Inside a drone's body, behind a thin side panel, something has to take the leg's bending moment into the top and bottom plates, whose inner faces are 55 mm apart. Measured from the middle of the panel's inner face, with x along the panel and z up, the leg's bracket sends four M4 screws through the panel at x ±19, z ±17, and each plate has two M3 screws at x ±8, 4 mm inward of that face. A hard landing pushes up with 118 N at a point 137 mm outward of the plates' screw line; the part flies, so mass counts, and 300 are needed a year.

A landing brings 118 N x 137 mm = 16.2 N m. Across 55 mm that is 294 N at each plate, or 147 N a screw.

I mill the part from 8 mm 6061-T6 plate, which puts the plates' screws in the middle of its thickness. It is 50 mm wide and fills the 55 mm between the plates. Two overlapping windows, 28 x 34 and 40 x 22 mm, take out the middle and leave metal round the four M4 threads. That brings it from about 59 g to 32 g. The end bars stay 10.5 mm deep because the M3 holes are drilled 8.5 mm into them.

The weakest section runs through the M4 holes: 17 mm of width carry 294 N x 10.5 mm, which gives about 17 MPa. Window corners of 3.5 mm radius suit a common end mill. The holes in the ends are tapped in a jig.

CAD program (build123d, mm):

```python
"""Leg anchor. Stands between the plates behind a side panel, and takes the leg's moment into both.
Drawn lying flat: y here is the brief's z, and the face at z = 8 lies against the panel."""

from build123d import *

PITCH = {2: 0.4, 2.5: 0.45, 3: 0.5, 4: 0.7}
TAP_DEPTH = 7
WALL_H = 55
BRACKET_W = 50
BRACKET_SCREW_Y, BRACKET_SCREW_Z = 19, 17
POCKET_R = 3.5
ANCHOR_T = 8
ANCHOR_WINDOWS = ((28, 34), (40, 22))
ANCHOR_SCREW_Y = 8
DOWN = (Align.CENTER, Align.CENTER, Align.MAX)


def four(x, y, about=(0, 0)):
    return [(about[0] + i * x, about[1] + j * y) for j in (-1, 1) for i in (-1, 1)]


def drilled(d, depth):
    Cylinder(d / 2, depth, align=DOWN, mode=Mode.SUBTRACT)


def tapped(d, depth=TAP_DEPTH):
    drilled(d, depth)
    drilled(d - PITCH[d], depth + 3 * PITCH[d])


BRACKET_HOLES = four(BRACKET_SCREW_Y, BRACKET_SCREW_Z)

with BuildPart() as anchor:
    with BuildSketch():
        Rectangle(BRACKET_W, WALL_H)
        for size in ANCHOR_WINDOWS:
            RectangleRounded(*size, POCKET_R, mode=Mode.SUBTRACT)
    extrude(amount=ANCHOR_T)
    with Locations(*BRACKET_HOLES):
        Hole(4 / 2)
    with Locations(*[Plane((x, way * WALL_H / 2, ANCHOR_T / 2), z_dir=(0, way, 0)) for way in (-1, 1) for x in (-ANCHOR_SCREW_Y, ANCHOR_SCREW_Y)]):
        tapped(3)

result = anchor.part
```
